A wire strut levels each foot of a small walking robot, and it needs an anchor on the sole. Two a year, one per foot.

The anchor stands upright in a slot in the sole, 5.3 mm long and 1.9 mm wide, through a plate 1.6 mm thick, of FR4 with copper on its top face. The strut is 0.9 mm wire. Its hook passes through fore and aft, 4.4 mm above the sole's top face. The strut pulls and pushes with about 2.5 N.

As the leg swings and the foot rolls, the hook must rock up to 35° each way without jamming. Yet every 0.1 mm of play there lets the foot roll by about 0.2°, so keep the fit close.

A plain hole through 1.6 mm of board forces a choice: close, and the rocking wire jams; wide, and the foot wobbles. So I drill 1.2 mm and countersink it at 90° from both faces to 2.7 mm. Each countersink is 0.75 mm deep, which leaves a throat only 0.1 mm long. The wire has 0.3 mm of play there and can still rock, by just under 37°. But board sold as 1.6 mm may measure 1.76. Sunk to 2.7 mm, its throat would be 0.26 mm long, and the wire would jam just past 30°. So on thicker board I sink both sides deeper, to 2.86 mm at most, until the throat is 0.1 mm again.

The tab is routed from copper-clad FR4 and soldered to the sole. It is 5 mm wide and stands 6.8 mm high, so about 1 mm of full-thickness board remains round the countersinks. Under 2.5 N the stress beside them is below 1 MPa.

Its foot keeps the full width and goes 1.6 mm down, flush with the underside of the sole. The lower corners are chamfered 0.3 mm to enter the slot.

The model, in CadQuery:

```python
"""Strut tab, drawn lying flat: Y runs up from the sole's top face, Z through the board."""

import cadquery as cq

BOARD = 1.6
TENON_LEAD = 0.3
TAB_W = 5
TAB_H = 6.8
TAB_HOLE_H = 4.4
TAB_HOLE, TAB_SINK = 1.2, 2.7  # countersunk from both faces: the hook rocks 35 degrees each way in a close throat

tab = (
    cq.Workplane("XY", origin=(0, -BOARD, 0))
    .box(TAB_W, BOARD + TAB_H, BOARD, centered=(True, False, False))  # its foot stands in the sole
    .edges("|Z and <Y")
    .chamfer(TENON_LEAD)
)
for face, z in ((">Z", BOARD), ("<Z", 0)):
    tab = (
        tab.faces(face)
        .workplane(origin=(0, TAB_HOLE_H, z))
        .cskHole(TAB_HOLE, TAB_SINK, 90)
    )

result = tab
```
